Front half of a toy robot's left shoulder, which swings on the torso and carries an arm that lifts sideways. Datum, mm: x out from the midplane, y above the floor, z forward of the seam with the rear half.

- Swing axis: along x at y 127. Torso rib at x 29, 3.2 wide, bore 12.5; rubber ring 10 x 1.5 there. Torso stop: lower corner y 125.5, z 9.6, x 24.2 to 27.4; needed swing ±60°.
- Torso socket radius: 12.15 at x 35, 13.1 at 38.5, 14 at 39.3, 16 at 47.
- Lift axis: along z at 47/124. Arm link: eye 6.4 thick, bore 4.7, with a recess 8.4 wide, floor z 2.2, for a ring 4.5 x 1.5. Stem 9 wide, 4 thick, 40° below horizontal, rising 50°. The link's shield starts at radius 12.35. The arm's top, hollowed to radius 13.7 about the lift axis, passes under the hood as the arm rises.
- Rear half: seat for a 2.3 x 8 screw on the lift axis, socket floor z −3.2; 1.95 hole at 38/130.3.
- Pull: 90 N down at x 65.
- 200,000 yearly.

Two axes cross in this part, and both must hold a pose by friction. It is injection moulded in ABS, with 1.5 mm walls and the swing axis in the parting plane, so that half the peg is moulded without slides. Four places are thicker: the peg, 3 mm under the ring and 4 mm at the journal; the lift boss, nearly 3 mm round its pilot hole; the bearing land under the hood, over 3 mm; and the wall under the hood between the knuckle's room and the arm's top, up to 4 mm. They set the cooling time and may sink.

The peg's 12.1 mm journal has a groove that squeezes the ring from 1.5 to 1.25 mm. A flange behind the rib traps it, and this half of a lug 7 mm wide meets the stop at 60°.

With the rib alone, 90 N at x 65 would lever on a 3.2 mm bearing. A land under the hood, x 35.8 to 38.9, therefore runs in the socket as a second bearing. The peg then bears 90 x 27.6/8.4, about 300 N.

A knuckle of radius 12 mm surrounds the lift axis. Its hollow boss passes through the link's eye and takes the screw; the boss's shoulder squeezes the small ring by a fifth. The slot's ends stop the stem at 0 and 50°. A 1.8 mm dowel aligns the halves. Three low dots decorate the hood.

CAD program (FreeCAD, mm):

```python
"""Left shoulder front."""

import math
import FreeCAD as App
import Part
from FreeCAD import Vector

WALL = 1.5
DRAFT = 2.0
POST_DRAFT = 0.9
FAR = 50  # beyond every shell
PILOT_D = 1.8
SPIGOT, STUB_D = 1.0, 4.4  # the end of a boss, which enters the opposite well
LIFT_RANGE = 50
SWING_Y = 127
LIFT_X, LIFT_Y = 47, 124
HOOD = [(31, 10.2), (35, 11.9), (41, 13.6), (47, 14.9), (53, 15.6), (61, 15.5)]
HOOD_EDGE = [(27, 122.5, 0), (39, 121.5), (46, 119.3), (52.8, 116.2, 0), (56.5, 121), (58.6, 128), (59.3, 137), (59, 146, 0), (27, 146, 0)]
HOOD_DOTS = [(40.6, 125.6, 3.4), (45.3, 124.5, 3.4), (50.3, 122.5, 3.4)]
KNUCKLE_R, KNUCKLE_DEPTH = 12, 10.8
RING_CORD = 1.5  # friction rings; each is squeezed by a sixth to a fifth
SWING_RIB = 3.2
RING_GROOVE = 1.8
JOURNAL = 1.05
FLANGE_T = 3
LUG_W = 7
LUG_LENGTH = 5.2
LUG_FROM, LUG_TO = 0.35, FLANGE_T - 0.1  # the lug's faces, behind the rib
SWING_X, SWING_RING = 29, 10
SADDLE = (35.8, 38.9, 122.4)  # from x, to x, up to y: a land under the hood, which lies in the socket as the shoulder's second bearing
SHOULDER_DOWEL, DOWEL_D = (38, 130.3), 1.8
LIFT_RING, LINK_T, LINK_HUB, LINK_STEM, LINK_ANGLE = 4.5, 4, 6.4, 9, -40
LIFT = (LIFT_X, LIFT_Y)
LIFT_SCREW = [(*LIFT, -LINK_HUB / 2)]
RING_SEAT, RING_ROOM = LINK_HUB / 2 - SPIGOT, 0.8 * RING_CORD  # the floor of the link's recess, and the room over it


def tan(degrees):
    return math.tan(math.radians(degrees))


def polar(radius, degrees, centre=(0, 0)):
    return centre[0] + radius * math.cos(math.radians(degrees)), centre[1] + radius * math.sin(math.radians(degrees))


def oblong(x0, x1, y0, y1):
    return [(x0, y0, 0), (x1, y0, 0), (x1, y1, 0), (x0, y1, 0)]


def outline(points, grow=0.0, z=0.0):
    """A closed wire, grown outward. It runs smoothly through (x, y); (x, y, r) is a corner of that radius."""
    at = [Vector(p[0], p[1], z) for p in points]
    turn = math.copysign(1, sum(a.x * b.y - a.y * b.x for a, b in zip(at, at[1:] + at[:1])))
    ways = [(b - a).normalize() for a, b in zip(at, at[1:] + at[:1])]
    stops = []
    for k, (p, spot) in enumerate(zip(points, at)):
        come, go = ways[k - 1], ways[k]
        mitre = (come + go).cross(Vector(0, 0, turn)) * (1 / (1 + come.dot(go)))
        spot = spot + mitre * grow
        if len(p) > 2 and p[2]:
            convex = math.copysign(1, come.cross(go).z * turn)
            radius, half = max(p[2] + convex * grow, 0.15), math.acos(come.dot(go)) / 2
            crest = spot + (go - come).normalize() * (radius * (1 / math.cos(half) - 1))
            reach = radius * math.tan(half)
            stops.append((spot - come * reach, crest, spot + go * reach))
        else:
            stops.append((spot,) * (len(p) - 1))
    corners = [k for k, stop in enumerate(stops) if len(stop) > 1]
    edges = []
    for a, b in zip(corners, corners[1:] + [corners[0] + len(stops)]):
        if len(stops[a]) == 3:
            edges.append(Part.Arc(*stops[a]).toShape())
        run = [stops[a][-1], *(stops[k % len(stops)][0] for k in range(a + 1, b + 1))]
        if len(run) == 2:
            edges.append(Part.LineSegment(*run).toShape())
        else:
            curve = Part.BSplineCurve()
            curve.interpolate(run)
            edges.append(curve.toShape())
    return Part.Wire(edges)


def prism(points, z0, z1, grow, draft, true_at):
    """An outline drawn from z0 to z1; it narrows that way by the draft, and has its size at true_at."""
    first = grow + abs(true_at - z0) * tan(draft)
    return Part.makeLoft([outline(points, first, z0), outline(points, first - abs(z1 - z0) * tan(draft), z1)], True, True)


def post(x, y, d, z0, z1, draft):
    """A round post of diameter d at z0, which narrows toward z1 by the draft."""
    long = abs(z1 - z0)
    return Part.makeCone(d / 2, d / 2 - long * tan(draft), long, Vector(x, y, z0), Vector(0, 0, z1 - z0))


def spun(points, whole=False):
    """A profile in the parting plane, turned half round the swing axis. Whole, it has its seam on the other side."""
    face = Part.Face(outline(points))
    base, axis = Vector(0, SWING_Y, 0), Vector(1, 0, 0)
    return face.rotated(base, axis, -90).revolve(base, axis, 360) if whole else face.revolve(base, axis, 180)


def turned(points):
    """A profile of (radius, z), turned about z. Its seam lies under the hood."""
    face = Part.Face(outline(points)).rotated(Vector(0, 0, 0), Vector(1, 0, 0), 90)
    return face.rotated(Vector(0, 0, 0), Vector(0, 0, 1), 135).revolve(Vector(0, 0, 0), Vector(0, 0, 1), 360)


def pad(skin, points, level, grow=0.0, draft=DRAFT):
    """A raised panel: what an outline cuts from a skin that stands proud. The outline has its size at the level of the skin."""
    return skin.common(prism(points, -3, FAR, grow, draft, level))


def on_skin(skin, x, y):
    """The point of a skin over x, y, and the skin's normal there."""
    inside = skin.common(Part.makeLine(Vector(x, y, 1), Vector(x, y, FAR)))
    point = max((v.Point for v in inside.Vertexes), key=lambda p: p.z)
    face = min(skin.Faces, key=lambda f: f.distToShape(Part.Vertex(point))[0])
    normal = face.normalAt(*face.Surface.parameter(point))
    return point, normal if normal.z > 0 else normal * -1


def dot(skin, x, y, d):
    """A low round stud that stands square on a skin."""
    point, normal = on_skin(skin, x, y)
    return Part.makeCone(d / 2 + 0.9, d / 2 - 0.4, 1.1, point - normal * 0.7, normal)


def hood(inset, whole=False, start=0.0, end=HOOD[-1][0]):
    rows = [(x, SWING_Y + r - inset) for x, r in HOOD if x <= end]
    rows[0] = (rows[0][0] + start, rows[0][1] + 0.4 * start)
    return spun([(rows[0][0] - 0.2, SWING_Y, 0), (*rows[0], 0), *rows[1:-1], (*rows[-1], 0), (rows[-1][0], SWING_Y, 0)], whole)


def knuckle(inset=0.0, past=0.0):
    r, deep = KNUCKLE_R - inset, KNUCKLE_DEPTH - inset
    return turned([(0, -past, 0), (r, -past, 0), (r - 0.5, deep, 6 - inset), (0, deep, 0)]).translated(Vector(LIFT_X, LIFT_Y, 0))


def shoulder_body():
    skin = hood(0)
    border, crown = pad(hood(0.5, start=0.3), HOOD_EDGE, 14), pad(skin, HOOD_EDGE, 14, -1.5)
    saddle = pad(hood(0.05, start=0.45), oblong(*SADDLE[:2], 105, SADDLE[2]), 11)
    dots = [dot(skin, *place) for place in HOOD_DOTS]
    return border.fuse([crown, saddle, hood(1.9, start=0.15, end=LIFT_X), knuckle(), *dots]).removeSplitter()


def bosses(screws, shoulder, d):
    """Screw bosses, to be left standing in a room."""
    return [post(x, y, d, max(meet, shoulder), FAR, -POST_DRAFT) for x, y, meet in screws]


def stubs(screws, shoulder):
    """The ends of bosses that reach into the other shell."""
    return [post(x, y, STUB_D - 0.1, meet, shoulder + 0.5, -POST_DRAFT) for x, y, meet in screws if meet < shoulder]


def pilots(screws, deep, d=PILOT_D):
    return [post(x, y, d + 0.15, meet - 1, meet + deep, POST_DRAFT) for x, y, meet in screws]


def bore_x(y, d, x0, x1):
    return Part.makeCylinder(d / 2, x1 - x0, Vector(x1, y, 0), Vector(-1, 0, 0))


def journal(ring, wide):
    """A peg's profile, (radius, length from the bearing's middle), from its shoulder to its flange's end."""
    floor, half, flange = ring / 2, wide / 2 + 0.15, ring / 2 + 2.7
    return [(floor + JOURNAL, half), (floor + JOURNAL, RING_GROOVE / 2 + 0.03), (floor, RING_GROOVE / 2), (floor, -RING_GROOVE / 2), (floor + JOURNAL, -RING_GROOVE / 2 - 0.03),
            (floor + JOURNAL, -half), (flange, -half - 0.1), (flange, -half - FLANGE_T + 0.05), (0, -half - FLANGE_T - 0.1)]


def shoulder_peg():
    """Half of the peg that turns in the torso, with its journal, flange and stop lug."""
    points = [(HOOD[0][0] + 1, SWING_Y, 0), (HOOD[0][0] + 1, SWING_Y + SWING_RING / 2 + JOURNAL, 0), *((SWING_X + long, SWING_Y + r, 0) for r, long in journal(SWING_RING, SWING_RIB)[1:])]
    behind = SWING_X - SWING_RIB / 2
    lug = Part.makeBox(LUG_TO - LUG_FROM, LUG_LENGTH, LUG_W / 2, Vector(behind - LUG_TO, SWING_Y - SWING_RING / 2 - LUG_LENGTH, 0))
    return [spun(points), lug]


def shoulder_room():
    """The room in the drum and under the hood, the hood's open mouth, and the peg's bore."""
    drum = KNUCKLE_R - WALL - 2.6
    under = [(HOOD[0][0] + WALL + 0.3, 122.3 + WALL, 0), (39, 121.5 + WALL), (46, 119.3 + WALL), (*polar(drum, -36, LIFT), 0), polar(drum, 10, LIFT), polar(drum + 1.2, 55, LIFT),
             (*polar(drum + 2.4, 95, LIFT), 0), (46, 146, 0), (HOOD[0][0] + WALL + 0.3, 146, 0)]
    rim = KNUCKLE_R - 0.15
    mouth = [(*polar(rim, 14, LIFT), 0), polar(rim, 45, LIFT), (*polar(rim, 80, LIFT), 0), (49.5, 146, 0), (64, 146, 0), (64, 127, 0)]
    return knuckle(WALL, 1).fuse([hood(1.9 + WALL, True, WALL + 0.5, LIFT_X), bore_x(SWING_Y, SWING_RING - 6, SWING_X - 6, SWING_X + 6),
                                  *(pad(hood(WALL + 0.2, True), points, 3, draft=1.5) for points in (under, mouth))]).removeSplitter()


def link_window():
    """The link's stem swings in this slot, and stops at its ends."""
    edge = lambda r, angle, way: polar(LINK_STEM / 2 + 0.02, angle + 90 * way, polar(r, angle, LIFT))
    points = [edge(6, LINK_ANGLE, -1), edge(15, LINK_ANGLE, -1), polar(18, LINK_ANGLE + LIFT_RANGE / 2, LIFT), edge(15, LINK_ANGLE + LIFT_RANGE, 1), edge(6, LINK_ANGLE + LIFT_RANGE, 1)]
    wire = Part.makePolygon([Vector(x, y, -1) for x, y in points + points[:1]])
    return Part.Face(wire).extrude(Vector(0, 0, LINK_T / 2 + 0.3 + 1))


def make_left_shoulder_front():
    seat = RING_SEAT + RING_ROOM
    shell = shoulder_body().fuse(shoulder_peg()).removeSplitter()
    room = shoulder_room().cut([*bosses(LIFT_SCREW, seat, LIFT_RING + 2 * RING_CORD - 0.3), *bosses([(*SHOULDER_DOWEL, 0)], 0, DOWEL_D + 0.8)])
    shell = shell.cut(room).removeSplitter()
    shell = shell.fuse([*stubs(LIFT_SCREW, seat), post(*SHOULDER_DOWEL, DOWEL_D, 0.5, -2.5, 2)]).removeSplitter()
    return shell.cut([link_window(), *pilots(LIFT_SCREW, 15)]).removeSplitter()


result = make_left_shoulder_front()
Part.show(result)
```
